Tilts on a robot's wrist and holds the reducer that turns the tool.

- Datum: where the tilt axis (y left) meets the tool axis (x forward).
- Tool reducer: seats at x = 178, pilot 150 mm and 26 mm long, twelve M8 screws on a 168 mm circle.
- Left: a driven plate with its face at y = 128 and six M10 screws on a 272 mm circle, at ±9, ±18 and ±27° from x. An 8 mm dowel on the same circle, at 0°. Peak torque 3,300 N·m.
- Right: a bearing 85 mm outside at y = −84 to −74 and a seal 80 mm outside at −73 to −66.
- Two spur gears, 100 and 116 mm across, at x = 0 and 104, y = −110 to −92. The second one's shaft runs in 42 mm bearings, y = −80 to −44.5, and drives the tool reducer through two mitre gears, 58.5 mm across, whose axes meet at x = 104, y = 0.
- The wrist needs a radius of 111 mm beyond y = 54, 68 mm from 19 to 42, and 50 mm from −56 to 12.
- Grease inside, IP65 outside.
- 400 a year.

The housing is held on both sides of the wrist, so it is a fork: a gear case on the right, a tongue on the left, and a bridge in front that runs into the reducer's drum. One ductile iron casting keeps the bearing, shaft and reducer seats in line.

The drum is 190 mm across, which leaves a 20 mm ring round the pilot for the M8 threads. The tongue carries the M10 threads at 136 mm radius, all in front of the tilt axis. A moment turns them about their own middle, from which they lie 42 mm on average. At about 45 kN a screw, iron on iron would hold 6 × 45 × 0.12 × 0.042 = 1.4 kN·m, well below the 3.3 peak, and the dowel near that middle adds little. The full 136 mm would count only if the bearing on the right took 3.3 / 0.136 = 24 kN, about twice its static rating.

So a diamond-coated friction foil, 0.1 mm thick, lies between tongue and plate, and the tongue is milled to y = 127.9 to make room for it. At a friction of 0.5 the screws then hold 6 × 45 × 0.5 × 0.042 = 5.7 kN·m. Both faces stay unpainted and free of grease, and a new foil goes in whenever the plate has been off.

The gear case is open to the right, so gears go in last, and a flat cover closes it against a gasket. Its rooms clear the gear tips by 2 mm. Swept rooms on the left clear the wrist by about 5 mm.

No flat parting frees this shape, so it is poured in a stack of cores and milled from three sides.

The part in CadQuery (millimetres):

```python
"""Tilt housing. J1 to J6 are the robot's joints, from the floor up: J5 is the tilt axis, J6 the tool axis."""

import math
import cadquery as cq


def ring(d, count, start=0.0):
    """Evenly spaced places on a circle."""
    return spots_at(d, [start + 360 * k / count for k in range(count)])


def spots_at(d, angles):
    return [(d / 2 * math.cos(math.radians(a)), d / 2 * math.sin(math.radians(a))) for a in angles]


CENTRE = (0, 0)
STOCK = 3  # machining stock on castings
LEAD = 1  # lead-in on bores
EDGE = 0.5  # chamfer on turned ends
PRESS = 0.012  # interference of a bearing's one tight ring, k5 or M6
FLOAT = 0.015  # play of its other ring, and of keyed hubs that slide on: g6 or G6
PITCH = {5: 0.8, 8: 1.25, 10: 1.5}
PLUG = 10
PLUG_THREAD = 14
B6004_OUTER = 42
B6813_OUTER, B6813_WIDTH = 85, 10
CIRCLIP_GROOVE, CIRCLIP_WIDTH = 44.5, 1.85  # DIN 472; width: of the groove
MASTER_PIN, MASTER_DEPTH = 6, 8  # J1 and J3 to J6 stand at zero when a gauge's two pins enter a reamed hole on each side of the joint
J5_OUT = 128
J6_SEAT, J6_PILOT = 178, (150, 152)  # pilot: (d, level)
J6_CASE_SCREWS = ("+X", ring(168, 12, 15), 210, 8, 45)  # side, spots, seat (the level under their heads), size, length
MITRE_HUB, MITRE_SHIM = 44, 0.5
MITRE_SEAT = MITRE_HUB + MITRE_SHIM
GEAR_MODULE, SUN_TEETH, PLANET_TEETH = 2, 48, 56
SECOND_CROSS = (GEAR_MODULE * (SUN_TEETH + PLANET_TEETH) / 2, 0)
CROSS_BEARING = -80
TILT_BEARING = -84
TILT_SEAL_OUTER = 80
TILT_LIP = (74, 2.5)
TILT_SHOULDER = TILT_BEARING + B6813_WIDTH
CASE_OUTLINE = [(-66, 30, 30), (-30, 70, 40), (12, 80, 60), (104, 80, 60), (148, 64, 40), (174, 28, 30)]  # upper half: x, z
CASE_INNER = -66
CASE_FLOOR = -89
CASE_FACE = -114
COVER_FACE = -128
COVER_GASKET_T, COVER_RIM = 1, 3  # the cover seats on the rim, and squeezes the gasket inside it by a fifth
COVER_SCREWS = ("-Y", [(x, k * z) for x, z in ((-55, 21), (-29, 56), (14, 69), (56, 70), (98, 70), (141, 55), (165, 24)) for k in (1, -1)], COVER_FACE + 7, 5, 20)
TILT_BRIDGE = [(58, 0), (84, 46, 20), (122, 58, 20), (146, 78)]  # upper half: x, z
TILT_DRUM_D, TILT_COLLAR = 190, (184, 156)  # the collar: its square and its face
DRESS_THREADS = spots_at(208, [a + 90 * k for k in range(4) for a in (36, 54)])  # for the user's cable clamps
TONGUE = (118, 152, 32)  # radii, half angle
TONGUE_FOIL = 0.1  # the friction foil between the tongue and the driven plate; both faces stay bare and dry
TONGUE_FACE = J5_OUT - TONGUE_FOIL
TONGUE_SCREWS = ("+Y", spots_at(272, (-27, -18, -9, 9, 18, 27)), 148, 10, 35)
DOWEL_D, DOWEL_LENGTH = 8, 20  # half in each piece
TONGUE_DOWELS = spots_at(272, (0,))


def contour(sketch, points):
    """Draws a closed wire through corners (u, v), or (u, v, radius) where it is rounded."""
    places, bends = [cq.Vector(*p[:2]) for p in points], []
    for k, here in enumerate(places):
        if len(points[k]) == 2:
            bends.append([here])
            continue
        back = (places[k - 1] - here).normalized()
        on = (places[(k + 1) % len(places)] - here).normalized()
        r, half = points[k][2], back.getAngle(on) / 2
        bends.append([here + back * (r / math.tan(half)), here + (back + on).normalized() * (r * (1 / math.sin(half) - 1)), here + on * (r / math.tan(half))])
    sketch = sketch.moveTo(bends[-1][-1].x, bends[-1][-1].y)
    for bend in bends:
        sketch = sketch.lineTo(bend[0].x, bend[0].y)
        if len(bend) == 3:
            sketch = sketch.threePointArc((bend[1].x, bend[1].y), (bend[2].x, bend[2].y))
    return sketch.close()


def both_halves(upper):
    return upper + [(p[0], -p[1], *p[2:]) for p in upper[::-1] if p[1]]


def turned(axis, profile, at=CENTRE):
    """Revolves a profile of (r, level) or (r, level, radius), closed to its axis."""
    if axis == "X":
        section = cq.Plane((0, at[0], at[1]), (0, 0, -1), (0, -1, 0))
    else:
        section = cq.Plane((at[0], 0, at[1]), (-1, 0, 0), (0, 0, -1))
    closed = [(0, profile[0][1]), *profile, (0, profile[-1][1])]
    return contour(cq.Workplane(section), closed).revolve(360, (0, 0, 0), (0, 1, 0))


def blend(body, feature, radius):
    """Joins a feature to the body, and rounds the seam between them."""

    def on_seam(edge):
        middle = cq.Vertex.makeVertex(*edge.positionAt(0.5).toTuple())
        return max(middle.distance(body.val()), middle.distance(feature.val())) < 1e-3

    return body.union(feature).edges().filter(on_seam).fillet(radius)


def drilled(axis, spots, d, top, floor):
    plane, along = {"X": ("YZ", 1), "Y": ("XZ", -1), "Z": ("XY", 1)}[axis]
    return cq.Workplane(plane).workplane(offset=along * floor).pushPoints(spots).circle(d / 2).extrude(along * (top - floor))


def threads(screws, mouth):
    """The tapped holes for a set of screws."""
    side, spots, seat, size, length = screws
    out = 1 if side[0] == "+" else -1
    return drilled(side[1], spots, size, mouth, seat - out * (length + 2 * PITCH[size]))


def port(axis, at, top, floor):
    """A drilled passage, with the thread for its plug."""
    out = 1 if top > floor else -1
    return drilled(axis, [at], PLUG, top + 3 * out, top - out * PLUG_THREAD).union(drilled(axis, [at], PLUG - 1, top, floor))


# bridge, drum and collar
bridge = contour(cq.Workplane("XZ", origin=(0, 62, 0)), both_halves(TILT_BRIDGE)).extrude(62 - (CASE_INNER - 4))
drum = turned("X", [(62, 112), (TILT_DRUM_D / 2 - 1, 138, 12), (TILT_DRUM_D / 2, J6_SEAT + STOCK)])
collar = (
    cq.Workplane("YZ", origin=(132, 0, 0))
    .rect(TILT_COLLAR[0], TILT_COLLAR[0])
    .extrude(TILT_COLLAR[1] - 132)
    .edges("|X")
    .fillet(26)
    .faces(">X")
    .edges()
    .fillet(4)
)
tilt = blend(bridge.union(drum), collar, 4)

# tongue
inner, outer = (spots_at(2 * radius, (-TONGUE[2], 0, TONGUE[2])) for radius in TONGUE[:2])
tongue = (
    cq.Workplane("XZ", origin=(0, TONGUE_FACE, 0))
    .moveTo(*outer[0])
    .threePointArc(outer[1], outer[2])
    .lineTo(*inner[2])
    .threePointArc(inner[1], inner[0])
    .close()
    .extrude(TONGUE_FACE - 40)
    .edges("|Y")
    .fillet(12)
)
tilt = tilt.union(tongue)
tilt = tilt.cut(turned("Y", [(56, 7), (74, 14.5, 6), (74, 38), (116.5, 49, 6), (116.5, 140)]))  # room for the wrist body

# gear case
case = (
    contour(cq.Workplane("XZ", origin=(0, CASE_INNER, 0)), both_halves(CASE_OUTLINE))
    .extrude(CASE_INNER - CASE_FACE)
    .faces(">Y")
    .edges()
    .fillet(8)
)
tilt = tilt.union(case).union(turned("Y", [(48, CASE_INNER - 1), (43, CASE_INNER + TILT_LIP[1])]))

# rooms
depth = CASE_FLOOR - CASE_FACE + 10
sun_room, planet_room = (GEAR_MODULE * (teeth + 2) + 4 for teeth in (SUN_TEETH, PLANET_TEETH))
gear_room = (
    cq.Workplane("XZ", origin=(0, CASE_FLOOR, 0))
    .circle(sun_room / 2)
    .extrude(depth)
    .moveTo(*SECOND_CROSS)
    .circle(planet_room / 2)
    .extrude(depth)
    .moveTo(SECOND_CROSS[0] / 2, 0)
    .rect(SECOND_CROSS[0], 96)
    .extrude(depth)
)
tilt = tilt.cut(gear_room)

# Round the last pair of mitre gears, and behind the J6 reducer, with the reducer's pilot bore and seat.
pilot, pilot_end = J6_PILOT[0] / 2, J6_PILOT[1] - 2
tilt_room = (
    turned("Y", [(32, -41), (32, 12, 10)], SECOND_CROSS)
    .union(cq.Workplane("XY").box(150 - SECOND_CROSS[0], 53, 64, centered=(False, False, True)).translate((SECOND_CROSS[0], -41, 0)))
    .union(turned("X", [
        (34, 116, 5), (34, 148), (pilot - STOCK, 148), (pilot - STOCK, pilot_end), (pilot, pilot_end),
        (pilot, J6_SEAT - LEAD), (pilot + LEAD, J6_SEAT), (TILT_DRUM_D / 2 + 2, J6_SEAT), (TILT_DRUM_D / 2 + 2, J6_SEAT + STOCK + 1)]))
)
tilt = tilt.cut(tilt_room)

# cover seat
ledge = (
    contour(cq.Workplane("XZ", origin=(0, CASE_FACE + 0.8 * COVER_GASKET_T, 0)), both_halves(CASE_OUTLINE))
    .offset2D(-COVER_RIM)
    .extrude(0.8 * COVER_GASKET_T + 1)
)
tilt = tilt.cut(ledge).cut(threads(COVER_SCREWS, CASE_FACE))

# tilt bearing, its seal and the lip
r, seal = (B6813_OUTER - PRESS) / 2, TILT_SEAL_OUTER / 2
tilt = tilt.cut(turned("Y", [
    (r + 2 * EDGE, CASE_FLOOR - EDGE), (r, CASE_FLOOR + EDGE), (r, TILT_SHOULDER),
    (seal + EDGE, TILT_SHOULDER), (seal, TILT_SHOULDER + EDGE), (seal, CASE_INNER),
    (TILT_LIP[0] / 2, CASE_INNER), (TILT_LIP[0] / 2, CASE_INNER + TILT_LIP[1] + 1)]))

# The seat of a cross shaft's two bearings, with its shoulder and circlip groove.
r, groove = (B6004_OUTER + FLOAT) / 2, CIRCLIP_GROOVE / 2
tilt = tilt.cut(turned("Y", [
    (r + 2 * EDGE, CASE_FLOOR - EDGE), (r, CASE_FLOOR + EDGE), (r, CROSS_BEARING - CIRCLIP_WIDTH),
    (groove, CROSS_BEARING - CIRCLIP_WIDTH), (groove, CROSS_BEARING), (r, CROSS_BEARING),
    (r, -MITRE_SEAT), (18, -MITRE_SEAT), (18, -36)], SECOND_CROSS))

# threads and dowels
tilt = (
    tilt.cut(threads(TONGUE_SCREWS, TONGUE_FACE))
    .cut(drilled("Y", TONGUE_DOWELS, DOWEL_D, J5_OUT + 1, J5_OUT - (DOWEL_LENGTH / 2 + 1)))
    .cut(threads(J6_CASE_SCREWS, J6_SEAT))
    .cut(drilled("X", DRESS_THREADS, 6, TILT_COLLAR[1], TILT_COLLAR[1] - 12))
)

# plugged ports
for k in (-1, 1):
    for at, top, floor in (((140, 0), TILT_DRUM_D / 2, 30), ((35, -101), 80, 46)):
        tilt = tilt.cut(port("Z", at, k * top, k * floor))
tilt = tilt.cut(port("Y", SECOND_CROSS, 47, 10))  # a key passes it to the screw of the mitre gear below

tilt = tilt.cut(drilled("Y", [(168, 0)], MASTER_PIN, TILT_DRUM_D / 2 + 1, TILT_DRUM_D / 2 - MASTER_DEPTH))

result = tilt
```
